A 19.6 kg drone stands on two landing skids, and this is the right one, 150 a year. It is held by two sockets bored 16.1 mm and 31 mm deep, each with a horizontal M4 cross bolt 22 mm inside its mouth; from the rotors' centre the mouths lie 136 mm to the right and 110 mm forward, and 140 mm to the right and 106 mm aft, with level axes 302.5 mm above the ground. The front bore points 30° outward from straight ahead, the rear one 30° aft of straight outward. The sockets are separate blocks: they are slid onto the skid's ends and cross-bolted first, then screwed up under the frame. A 3 g landing puts 290 N on the skid with the centre of mass anywhere from 30 mm forward to 20 mm aft, a payload hangs up to 209 mm forward, and nothing may pass 275 mm from the centreline.

One continuous tube can be both legs and the runner, with no joint near the ground. I take 6061, 16 x 1.5 mm, which slides into the 16.1 mm bores. It is bent four times while soft, all at 40 mm radius so that one former serves, then aged to T6 and anodised.

The runner's axis lies 235 mm out, so its outside is at 243 mm. It touches the ground from about 273 mm forward to 138 mm aft, which puts both the nose payload and the centre of mass between its ends.

With the mass forward, the front leg takes about 119 N. Its ground contact is 191 mm from the socket's mouth, so the bending stress is 119 N × 191 mm / 227 mm³ = 100 MPa, well under what aged 6061 bears. The rear leg sees 90 MPa with the mass aft. The 4.2 mm bolt holes run horizontally, near the neutral axis for vertical loads, and lie inside the sockets.

The part in CadQuery (millimetres):

```python
"""Right skid."""

import cadquery as cq

ARM_Z = 338
ARM_ANGLES = (315, 45, 135, 225)  # front left, rear left, rear right, front right
ARM_HANDS = (-1, 1, -1, 1)  # the way an arm folds, and the way its rotor turns: 1 is anticlockwise
SHEET = 1.5
FRAME_H = 46
FLOOR_Z = ARM_Z - FRAME_H / 2
BELLY_Z = FLOOR_Z - SHEET
BLOCK_SCREW_U, BLOCK_SCREW_VS = 163, (-36, -7, 22)
SKID_D, SKID_WALL, SKID_BEND_R, SKID_X = 16, 1.5, 40, 235
SKID_FRONT_Y, SKID_REAR_Y, SKID_HOLE_D = -338, 186, 4.2
SOCKET_TURN, KNEE_REACH = 15, (98, 67)  # from the arm's line toward the nose; front and rear
SOCKET_DROP = 11
SKID_END_X, SKID_BOLT_X = -20, -11  # in the socket
SOCKET_V = sum(BLOCK_SCREW_VS[:2]) / 2
SKID_Z = BELLY_Z - SOCKET_DROP


def point(place, x=0, y=0, z=0):
    return (place * cq.Location((x, y, z))).toTuple()[0]


FLIP = cq.Location((0, 0, 0), (1, 0, 0), 180)
ALONG_Y = cq.Location((0, 0, 0), (1, 0, 0), -90)
ARMS = [cq.Location((0, 0, ARM_Z), (0, 0, 1), angle) for angle in ARM_ANGLES]
HINGES = [arm * FLIP if hand < 0 else arm for arm, hand in zip(ARMS, ARM_HANDS)]  # turned over, one hinge serves both hands
SOCKETS = [
    cq.Location(
        (*point(HINGES[i], BLOCK_SCREW_U, SOCKET_V)[:2], SKID_Z),
        (0, 0, 1),
        ARM_ANGLES[i] - side * SOCKET_TURN,
    )
    for i, side in ((0, 1), (1, 1), (3, -1), (2, -1))
]


def skid_path(side):
    """The corners of a skid's centre line, from the front socket to the rear one."""
    front, rear = SOCKETS[:2] if side > 0 else SOCKETS[2:]
    return [point(front, SKID_END_X), point(front, KNEE_REACH[0]), (side * SKID_X, SKID_FRONT_Y, SKID_D / 2),
            (side * SKID_X, SKID_REAR_Y, SKID_D / 2), point(rear, KNEE_REACH[1]), point(rear, SKID_END_X)]


side = -1

corners = skid_path(side)
path = cq.Wire.makePolygon([cq.Vector(*corner) for corner in corners]).fillet(SKID_BEND_R)
loop = (
    cq.Workplane(cq.Plane(corners[0], (0, 0, 1), cq.Vector(*corners[1]) - cq.Vector(*corners[0])))
    .circle(SKID_D / 2)
    .circle(SKID_D / 2 - SKID_WALL)
    .sweep(path)
)
for socket in SOCKETS[:2] if side > 0 else SOCKETS[2:]:
    bolt = socket * cq.Location((SKID_BOLT_X, 0, 0)) * ALONG_Y
    loop = loop.cut(cq.Workplane(cq.Plane(bolt)).cylinder(SKID_D + 2, SKID_HOLE_D / 2))

result = loop
```
